Under a drone's belly, payloads of up to 2 kg are clipped on by hand. This is the fixed half. Datum: centre of the payload's top face, y rearward, z up.

- Payload hooks: 22 mm wide, at front and rear. Their stems' outer faces are at y ±44.7; they catch outward by 1.4 mm on an edge at z 5 and reach z 8.25. A squeeze on two tabs, 56 mm wide and at y ±49.6 to ±51.2, moves them inward; the tabs too reach z 8.25.
- Two 3 mm locating pins at (-38, 0) and (30, 0).
- A socket, 25 x 9 mm, its flange resting at z 3, with M2 screws at (±16.5, 0). Its gasket seals against the belly at z 9.
- Belly: M3 threads at (±36, ±48), and a 12 mm air vent at (23, -23) that must breathe.
- Room: skids at x ±60, a fan from y 65.

In a full-power climb the payload pulls with 32 N. Outdoors, swapped daily. 200 a year.

Daily swaps wear the catch edges, so I mill the receiver from aluminium 6061-T6 and anodise it.

It is a tray 9 mm high, as the socket's seal requires, with a 3 mm floor. The hooks rise through slots 27 x 4.6 mm, which leave their stems 2.3 mm of room inward. They catch by 1.1 mm on bars 3 mm wide and 5 mm high. The tabs meet these bars after a squeeze of 1.6 mm, so the hooks come free with 0.5 mm to spare. Half of 32 N, spread over a 27 mm span, bends a bar with about 54 N mm, or 4.3 MPa.

The pins are pressed into holes 0.03 mm under size. Being unevenly placed, they admit a payload one way round only.

Four windows of 36 x 31 mm lighten the floor, and one lies under the vent. Ears take the M3 screws, whose heads are sunk 1 mm. The front is widened to 114 mm, within the skids. Everything but the screw heads' seats is cut from above; the block is then turned over and faced.

CAD program (FreeCAD, mm):

```python
"""Payload receiver."""

import math
import FreeCAD as App
import Part
from FreeCAD import Vector


def corners(x, y):
    return [(x, y), (-x, y), (-x, -y), (x, -y)]


PRESS = 0.03  # dowel holes are reamed so much under size
RECEIVER_W, RECEIVER_SPAN, RECEIVER_L, RECEIVER_H, RECEIVER_FLOOR, LEDGE_H = 95, 114, 90, 9, 3, 5
RECEIVER_SCREWS = corners(36, 48)
PAYLOAD_PINS = [(-38, 0), (30, 0)]
PAYLOAD_PLUG_W, PAYLOAD_SOCKET_SCREWS = 21, [(-16.5, 0), (16.5, 0)]  # 2 x 10 contacts at 2 mm
TAB_W = 56
LEDGE_W = TAB_W + 2
HOOK_W = 22
LEDGE_Y = 45


def rounded(points):
    """A face within a closed outline of (x, y, corner radius)."""
    arcs = []
    for i, (x, y, r) in enumerate(points):
        corner = Vector(x, y, 0)
        before = Vector(*points[i - 1][:2], 0) - corner
        after = Vector(*points[(i + 1) % len(points)][:2], 0) - corner
        before.normalize()
        after.normalize()
        half = before.getAngle(after) / 2
        middle = before + after
        middle.normalize()
        reach = r / math.tan(half)
        arcs.append((corner + before * reach, corner + middle * (r / math.sin(half) - r), corner + after * reach))
    edges = []
    for i, arc in enumerate(arcs):
        edges.append(Part.LineSegment(arcs[i - 1][2], arc[0]).toShape())
        edges.append(Part.Arc(*arc).toShape())
    return Part.Face(Part.Wire(edges))


def holes(spots, d, z0, z1):
    return [Part.makeCylinder(d / 2, z1 - z0, Vector(x, y, z0)) for x, y in spots]


def prism(face, z0, z1):
    return face.translated(Vector(0, 0, z0)).extrude(Vector(0, 0, z1 - z0))


def oblong(w, l, r, at=(0, 0)):
    x, y = at
    return rounded([
        (x - w / 2, y - l / 2, r),
        (x + w / 2, y - l / 2, r),
        (x + w / 2, y + l / 2, r),
        (x - w / 2, y + l / 2, r),
    ])


def receiver_plan():
    x, wing, y = RECEIVER_W / 2, RECEIVER_SPAN / 2, RECEIVER_L / 2
    screw_x, screw_y = RECEIVER_SCREWS[0]
    inner, outer, end = screw_x - 5, screw_x + 5, screw_y + 6.5  # lugs of 10 x 13 round the screws
    right = [
        (inner, -screw_y, 2.5),
        (inner, -end, 3.5),
        (outer, -end, 3.5),
        (outer, -y, 2.5),
        (wing, -y, 3.5),
        (wing, 10 - y, 3.5),
        (x, 24 - y, 3.5),
        (x, y, 3.5),
        (outer, y, 2.5),
        (outer, end, 3.5),
        (inner, end, 3.5),
        (inner, screw_y, 2.5),
    ]
    left = [(-px, py, r) for px, py, r in reversed(right)]
    return rounded(right + left)


RECEIVER_POCKET = (RECEIVER_W - 4, RECEIVER_L - 5, 5)
RECEIVER_WINDOWS = [(36, 31, 5, at) for at in corners(23, 23)]
PAYLOAD_OPENING = (PAYLOAD_PLUG_W + 4.4, 9.4, 2)
HOOK_SLOTS = [(HOOK_W + 5, 4.6, 2, (0, side * (LEDGE_Y - 2.3))) for side in (-1, 1)]

receiver = prism(receiver_plan(), 0, RECEIVER_H)
receiver = receiver.cut(prism(oblong(*RECEIVER_POCKET), RECEIVER_FLOOR, RECEIVER_H))
# leaves ledges for the payload's hooks
receiver = receiver.cut(Part.makeBox(LEDGE_W, 120, RECEIVER_H - LEDGE_H, Vector(-LEDGE_W / 2, -60, LEDGE_H)))
for window in (*RECEIVER_WINDOWS, PAYLOAD_OPENING):
    receiver = receiver.cut(prism(oblong(*window), 0, RECEIVER_FLOOR))
for slot in HOOK_SLOTS:
    receiver = receiver.cut(prism(oblong(*slot), 0, LEDGE_H))
for hole in (
    holes(RECEIVER_SCREWS, 3.4, 0, RECEIVER_H)
    + holes(RECEIVER_SCREWS, 6.2, 0, 1)
    + holes(PAYLOAD_PINS, 3 - PRESS, 0, RECEIVER_FLOOR)
    + holes(PAYLOAD_SOCKET_SCREWS, 2, 0, RECEIVER_FLOOR)
):
    receiver = receiver.cut(hole)

result = receiver.removeSplitter()
Part.show(result)
```
